A slip clutch protects the gears that twist a toy car's front wheels. This is its driven side and the next stage's pinion. z runs forward from a shoulder on the shaft.

- Shaft: 2 mm and knurled ahead of the shoulder, 2.5 mm behind it. This part must turn with it.
- Driving gear: loose on the shaft behind. Its face at z 0 has four radial grooves, 1.8 wide and 0.7 deep with 45 degree flanks, from radius 1.9 to 4.1 mm, in a 15 mm recess, rim at z 1.
- A spring of 4.1 mm mean diameter on the shaft's collar presses that gear forward with 3.8 N, or 4.4 N when 0.6 mm further back.
- Next wheel: 39 teeth, module 0.5, profile shift -0.3, 12.25 mm away, from z 2.4 to 4.9.
- Another turning part begins at z 6.1.
- Pass 19 mN m without slipping; slip below 30 mN m.
- Greased; 200,000 a year.

The clutch has a window of 19 to 30 mN m, so the dogs' shape and friction decide this part. Acetal slides evenly when greased and moulds fine teeth.

Four dogs stand 0.6 mm out of an 8 mm flange, with 45 degree flanks to match the grooves, and reach a radius of 3.8 mm. At their tips the spring gives 4.4 N. With a friction of 0.1 the flanks hold 4.4 × 1.22 × 3.8 = 20 mN m, and with 0.2 they hold 25. The spring's end adds 1 to 2, so it slips at 21 to 27 mN m.

The distance of 12.25 mm to a 39-tooth wheel asks for 10 teeth, shifted +0.3 to match the wheel. They run from the flange to z 5.9, past both faces of the wheel and 0.2 mm short of the next part.

The bore is 0.06 mm under the shaft's size and is pressed over the knurl up to the shoulder. About 1 mm of wall remains under the teeth.

The pinion needs a flat face to stop on, so the bore's lead-in is only 0.1 mm. Its mouth is 2.14 mm wide, and a flat ring 0.18 mm wide bears on the shoulder. A lead-in of 0.3 mm would be 2.54 mm wide at its mouth, so the 2.5 mm shoulder would enter it and its edge would bite into the cone.

CAD program (OpenSCAD, mm):

```openscad
// Main pinion. Pressed on the main shaft; z runs forward from the face of its dogs.

$fn = 96;

LEAD_IN = 0.1;  // leaves a flat ring round the bore's mouth, which stops on the shaft's 2.5 mm shoulder
PRESS = 0.06;
NECK_END = 23;
MODULE = 0.5;
SHIFT = 0.3;
BACKLASH = 0.1;
FACE = 2.5;
SHAFT_D = 2;
WHEEL_GAP = 1.4;  // between wheels that overlap: end play and rocking take 1.1 of it at most
PINION_TEETH = 10;
ROLL_FACE = 6;
STUB_END = NECK_END + ROLL_FACE + 0.2;
LAY_GEAR_Y = NECK_END + ROLL_FACE + WHEEL_GAP + FACE;
MAIN_GEAR_Y = LAY_GEAR_Y + WHEEL_GAP;
DOG_FLANGE = [8, 1];  // diameter, thickness
DOGS = 4;
DOG_H = 0.6;
DOG_TIP = 0.6;
DOG_ROOT_R = 2;
CLUTCH_Y = MAIN_GEAR_Y + DOG_FLANGE[1];
length = CLUTCH_Y - STUB_END - 0.2;
eps = 0.01;

function polar(r, degrees) = r * [cos(degrees), sin(degrees)];

function involute(a) = tan(a) - a * PI / 180;

// Points of the arc from a through b to c.
function arc(a, b, c, steps = 8) =
    let (
        p = b - a,
        q = c - a,
        centre = a + [q.y * (p * p) - p.y * (q * q), p.x * (q * q) - q.x * (p * p)]
                     / (2 * (p.x * q.y - p.y * q.x)),
        r = norm(a - centre),
        from = atan2(a.y - centre.y, a.x - centre.x),
        to = atan2(c.y - centre.y, c.x - centre.x),
        sweep = (to - from + 540) % 360 - 180
    )
    [for (i = [0 : steps]) centre + polar(r, from + sweep * i / steps)];

// The outline of an involute spur gear with a tooth on +x.
module teeth(count, shift) {
    pitch = MODULE * count / 2;
    pressure = 20;
    base = pitch * cos(pressure);
    root = pitch + MODULE * (shift - 1.25);
    tip = pitch + MODULE * (shift + 0.9);
    thick = MODULE * (PI / 2 + 2 * shift * tan(pressure)) - BACKLASH * 0.2;
    function half(r) = (thick / (2 * pitch) + involute(pressure)
                        - involute(acos(min(base / r, 1)))) * 180 / PI;
    middle = (2 * base + tip) / 3;

    polygon([
        for (k = [0 : count - 1])
            let (at = 360 * k / count)
            each concat(
                [polar(root, at - half(base))],
                arc(polar(base, at - half(base)), polar(middle, at - half(middle)), polar(tip, at - half(tip))),
                arc(polar(tip, at + half(tip)), polar(middle, at + half(middle)), polar(base, at + half(base))),
                [polar(root, at + half(base))]
            )
    ]);
}

// A parallel hole with a lead-in at its mouth.
module bore(d, end) {
    rotate_extrude()
        polygon([
            [0, -eps],
            [d / 2 + LEAD_IN, -eps],
            [d / 2 + LEAD_IN, 0],
            [d / 2, LEAD_IN],
            [d / 2, end + eps],
            [0, end + eps]
        ]);
}

// Radial ridges with flanks at 45 degrees, which stand out of the face at z = 0.
module dogs(reach) {
    tip = DOG_TIP / 2;
    for (k = [0 : DOGS - 1])
        rotate([0, 0, 360 * k / DOGS])
            translate([DOG_ROOT_R, 0, 0])
                rotate([90, 0, 90])
                    linear_extrude(reach - DOG_ROOT_R)
                        polygon([
                            [-tip, -DOG_H],
                            [tip, -DOG_H],
                            [tip + DOG_H, 0],
                            [tip + DOG_H, eps],
                            [-tip - DOG_H, eps],
                            [-tip - DOG_H, 0]
                        ]);
}

difference() {
    union() {
        linear_extrude(length) teeth(PINION_TEETH, SHIFT);
        cylinder(d = DOG_FLANGE[0], h = DOG_FLANGE[1]);
        dogs(DOG_FLANGE[0] / 2 - 0.2);
    }
    bore(SHAFT_D - PRESS, length);
}
```
